- Carries one front motor of a quadcopter; one design serves left and right. 1,000 a year.
- Datum: frame centre, x outward, y to the tail, in mm. Rotor axis at (100, -51).
- Motor: four M3 screws on circles of 16 to 19 mm, with a shaft end that needs an 8 mm relief.
- Clamped flat between two plates, whose edge is 77 mm from the rotor axis, by M3 screws at (24.3, -17.8) and (9, -19.5).
- Controller screws, M3, stand at (10, -10) and (15.25, -15.25) and stay in when the arm is pulled out. So does a round standoff, 5 mm across, at (12, -30).
- Inboard it bears on a 24 x 7 mm key centred on the datum, and on its neighbours at x = 0 and y = 0.
- Thrust 16 N upward; the tip should bend 1 mm at most. Motor leads lie along it.
- The shop routs sheet and moulds small plastics, and has no carbon in stock.

The arm must leave past two screws that stay put, so its root is a fork: a slot about 6 mm wide, parallel to the arm and open at the inner end. Once its own screws are out and the others eased, it slides away lengthwise.

It's routed from 5.5 mm woven carbon laminate, bought in, with its weave along the arm. The shank grows from about 10 mm at the neck to 12 mm at the root. There the thrust gives 16 × 73 / (12.2 × 5.5² / 6) = 19 MPa, which is easy. The bend decides the sheet: over 77 mm free, phenolic laminate at 8.3 GPa would bend about 2 mm, twice what's allowed. Carbon at 50 GPa bends 2 × 8.3 / 50 = 0.3 mm, which meets the 1 mm target. It conducts, so the motor leads need a sleeve or tape along the arm, and its dust must be drawn off at the router.

Four radial slots cover both motor circles. Both faces are alike, with 0.3 mm chamfers that lead the root between the plates and spare the wires, so a left arm is a right one turned over. The root stands 0.05 mm off key and centre lines.

The part in CadQuery (millimetres):

```python
"""Front arm, right side. The origin is on the rotor axis, at the arm's underside; x runs outward along the arm.
Root and clamp screws are given from the frame centre, and on_arm brings them over."""

import cadquery as cq
from math import cos, radians, sin, tan

ARM_T = 5.5  # woven carbon laminate, its weave along x
M3_CLEAR = 3.2
MOTOR_CIRCLES = (16, 19)  # motor base, four M3 screws
MOTOR_X = 100
FRONT_ARM = (MOTOR_X, -51, -23.5)  # rotor axis x, y, and the arm's heading
SHAFT_RELIEF_D, TIP_HOLE_D, TIP_HOLE_X = 8, 5.6, 12.2
MOTOR_PAD = [(23.4, 0, 5.6), (7.4, 10.6, 6), (0.8, 9.2, 12), (-8, 12, 6), (-19.5, 4.7, 28)]  # tip to neck, one side
FRONT_FLARE = (-73, 6.1, 60)
ROOT_GAP = 0.05  # each root stands this far off the centre lines and the key
KEY_L, KEY_W, KEY_R = 24, 7, 2
KEY_X, KEY_Y = KEY_L / 2 + ROOT_GAP, KEY_W / 2 + ROOT_GAP
ARM_CHAMFER = 0.3  # on both faces: leads a root in between the plates, and spares the motor's leads
FRONT_FORK = [(6, -KEY_Y, 1), (6, -6.4, 1.5), (19.9, -12.4, 3), (17.4, -18.1, 3), (ROOT_GAP, -10.6, 1.5)]
FRONT_ROOT = [(25.5, -9, 16), (22, -ROOT_GAP, 0.5), (KEY_X, -ROOT_GAP, 0.5), (KEY_X, -KEY_Y, KEY_R), *FRONT_FORK, (ROOT_GAP, -17, 3), (7, -24.3, 4), (17, -24.5, 15)]
FRONT_EAR_NUT = (24.3, -17.8)
INNER_NUT = (9, -19.5)  # second screw of a front arm


def outline(corners):
    """A closed wire through (x, y, radius) corners."""
    points = [cq.Vector(x, y) for x, y, _ in corners]
    arcs = []
    for i, (_, _, r) in enumerate(corners):
        p = points[i]
        back = (points[i - 1] - p).normalized()
        ahead = (points[(i + 1) % len(points)] - p).normalized()
        half = back.getAngle(ahead) / 2
        reach = r / tan(half)
        middle = p + (back + ahead).normalized() * (r / sin(half) - r)
        arcs.append([v.toTuple()[:2] for v in (p + back * reach, middle, p + ahead * reach)])

    wire = cq.Workplane("XY").moveTo(*arcs[-1][2])
    for start, middle, end in arcs:
        wire = wire.lineTo(*start).threePointArc(middle, end)
    return wire.close()


def turned(x, y, angle):
    c, s = cos(radians(angle)), sin(radians(angle))
    return x * c - y * s, x * s + y * c


def on_arm(arm, x, y):
    """A place of the frame's plan, in the coordinates of a right arm."""
    return turned(x - arm[0], y - arm[1], -arm[2])


def arm_end(flare):
    """Shank and motor pad, from one flare round the tip to the other."""
    side = MOTOR_PAD + [flare]
    return [(x, -y, r) for x, y, r in side[:0:-1]] + side


def motor_slots(width, count=4):
    inner, outer = MOTOR_CIRCLES
    return (
        cq.Workplane("XY")
        .polarArray((inner + outer) / 4, 45, 360, count)
        .slot2D((outer - inner) / 2 + width, width)
        .extrude(ARM_T)
    )


arm = FRONT_ARM
flare = FRONT_FLARE
root = FRONT_ROOT
screws = [FRONT_EAR_NUT, INNER_NUT]

result = (
    outline(arm_end(flare) + [(*on_arm(arm, x, y), r) for x, y, r in root])
    .extrude(ARM_T)
    .faces("|Z")
    .edges()
    .chamfer(ARM_CHAMFER)
    .cut(motor_slots(M3_CLEAR))
    .pushPoints([(0, 0)])
    .circle(SHAFT_RELIEF_D / 2)
    .cutBlind(ARM_T)
    .pushPoints([(TIP_HOLE_X, 0)])
    .circle(TIP_HOLE_D / 2)
    .cutBlind(ARM_T)
    .pushPoints([on_arm(arm, *place) for place in screws])
    .circle(M3_CLEAR / 2)
    .cutBlind(ARM_T)
)
```
